Design the piece that joins a robot joint's gear to the next link. It carries 150 N m of torque, or as much tilting. Datum: the link's end face, z toward the gear.

Link: 116 mm across, bore 92 mm. Twelve M4 hexagon screws (7 mm flats) on a 102 mm circle, first at 15°, are already loosely in their threads and must stay there as the joint goes on. An M3 screw at 0°, z = −3.8, points inward to radius 41.8 and fixes the angle.

Gear: an 85 mm ring with its face at z = 6.2 and twelve M4 threads on a 76 mm circle, first at 15°. A 37 × 7 bearing ends flush with that face, on a 1.5 mm spring washer. A cable tube with a 16 mm foot is fixed in the centre.

The housing, with a bore of 110 mm, begins at z = 6.6. A 5 mm wide sealing ring, bore 112.6, rests 0.8 mm on your rim. Yearly need: 9,000.

Everything here is concentric, so I turn it in one piece and mill the holes afterwards. A 91.9 mm spigot, 6.5 mm long, centres the link. On the other side a recess 85 mm across and 2.5 mm deep centres the gear ring. The bearing slides in a bore 8.5 mm deep, which holds it and its washer.

The loose screws call for keyholes: 8.6 mm eyes for the heads and 4.5 mm slots, with a 9° twist to lock. The rim is 3 mm thick, which leaves a 3.6 mm gap for a spanner. Each head, whose bearing face may be only 5.9 mm across, then bears on as little as 7.4 mm². A full 4 kN preload would press 540 MPa there, over the yield even of 7075-T6 (about 500 MPa), so the screws must be tightened to 2.5 kN only. That presses 340 MPa, still too much for 6061, so I choose 7075-T6. With a friction of 0.15 the twelve screws then hold 12 × 2500 × 0.15 × 0.051 = 230 N m, against the 150 needed.

A 3.1 mm notch in the spigot takes the M3 screw. The gear's screw heads sink 5.2 mm into the link side, with 7.5 mm of metal under them. A step at the rim seats the sealing ring.

CAD program (CadQuery, mm):

```python
"""Large output flange. The link's end face lies at z = -65.2 here; z points toward the gear."""

from math import cos, radians, sin
import cadquery as cq

radius = 58
seam = 65.2  # port's axis to the output face
rim = 3  # bright ring of the output flange
screws = 12
seam_r = 51
pilot_r = 46
keyhole_eye = 8.6
twist = 9  # from the keyhole's eye to the screw's place
spline_r = 42.5
spline_z = -59
spline_screw_r = 38
spline_grip = 7.5
bearing = (25, 37, 7)
tube_foot = 16
align_screw = 16

PILOT = 6.5  # length of the spigot at each seam
ALIGN_Z = -3.8  # alignment screw, from the seam
BAND_SEAT = (1.7, 0.8)  # steps on both sides of the gap, which slide ring and band bridge: in from the rim, deep
SEAM_FIT = 0.05  # off a spigot's radius at the seams, whose bores are milled
SLIDE = 0.005  # on the radius of a bearing's sliding seats: H7 in a bore, g6 on the cable tube
LEAD = 0.4  # lead-in chamfer
PRELOAD_ROOM = 1.5
clearance, head = 4.5, 7  # M4

face = -seam - PILOT
tube_z = spline_z - bearing[2] - PRELOAD_ROOM


def polar(r, angle):
    return r * cos(radians(angle)), r * sin(radians(angle))


def keyhole():
    """The slot of one seam screw, which sits on the x axis; the head passes the eye."""
    inner, outer = seam_r - clearance / 2, seam_r + clearance / 2
    return (
        cq.Workplane("XY", origin=(0, 0, -seam))
        .moveTo(*polar(inner, twist))
        .threePointArc(polar(inner, twist / 2), (inner, 0))
        .threePointArc((seam_r, -clearance / 2), (outer, 0))
        .threePointArc(polar(outer, twist / 2), polar(outer, twist))
        .close()
        .extrude(rim)
        .moveTo(*polar(seam_r, twist))
        .circle(keyhole_eye / 2)
        .extrude(rim)
    )


def align_notch():
    """Notch in a spigot for the tip of the alignment screw."""
    length = 2 * (pilot_r - radius + align_screw + 0.5)
    return (
        cq.Workplane("XY", origin=(0, 0, face))
        .center(pilot_r, 0)
        .slot2D(length + 3.1, 3.1)
        .extrude(PILOT + ALIGN_Z + 2)
    )


def output_flange_profile():
    """Half section, as (radius, z), with its chamfers."""
    seat, foot, top = bearing[1] / 2 + SLIDE, tube_foot / 2, spline_z + 2.5
    spigot, wall = pilot_r - SEAM_FIT, pilot_r - 0.5
    step_r, step_z = radius - BAND_SEAT[0], -seam + rim - BAND_SEAT[1]
    return [
        (foot, face + 0.2),
        (foot + 0.2, face),
        # Spigot and rim, from the spigot's end to the step under the band
        (spigot - 0.6, face),
        (spigot, face + 0.6),
        (spigot, -seam),
        (radius - 0.2, -seam),
        (radius, -seam + 0.2),
        (radius, step_z),
        (step_r, step_z),
        (step_r, -seam + rim),
        (wall, -seam + rim),
        # Collar around the spline
        (wall, top - 0.3),
        (wall - 0.3, top),
        (spline_r + LEAD, top),
        (spline_r, top - LEAD),
        (spline_r, spline_z),
        # Bearing seat and tube foot
        (seat + LEAD, spline_z),
        (seat, spline_z - LEAD),
        (seat, tube_z),
        (foot + 0.3, tube_z),
        (foot, tube_z - 0.3),
    ]


flange = (
    cq.Workplane("XZ")
    .polyline(output_flange_profile())
    .close()
    .revolve(360, (0, 0, 0), (0, 1, 0))
)

# Spline screws, with their heads in the spigot's end
flange = (
    flange.faces("<Z")
    .workplane(origin=(0, 0, 0))
    .polarArray(spline_screw_r, 180 / screws, 360, screws)
    .cboreHole(clearance, head + 0.5, spline_z - spline_grip - face)
)

flange = flange.cut(align_notch())
slot = keyhole()
for k in range(screws):
    flange = flange.cut(slot.rotate((0, 0, 0), (0, 0, 1), (k + 0.5) * 360 / screws))

result = flange
```
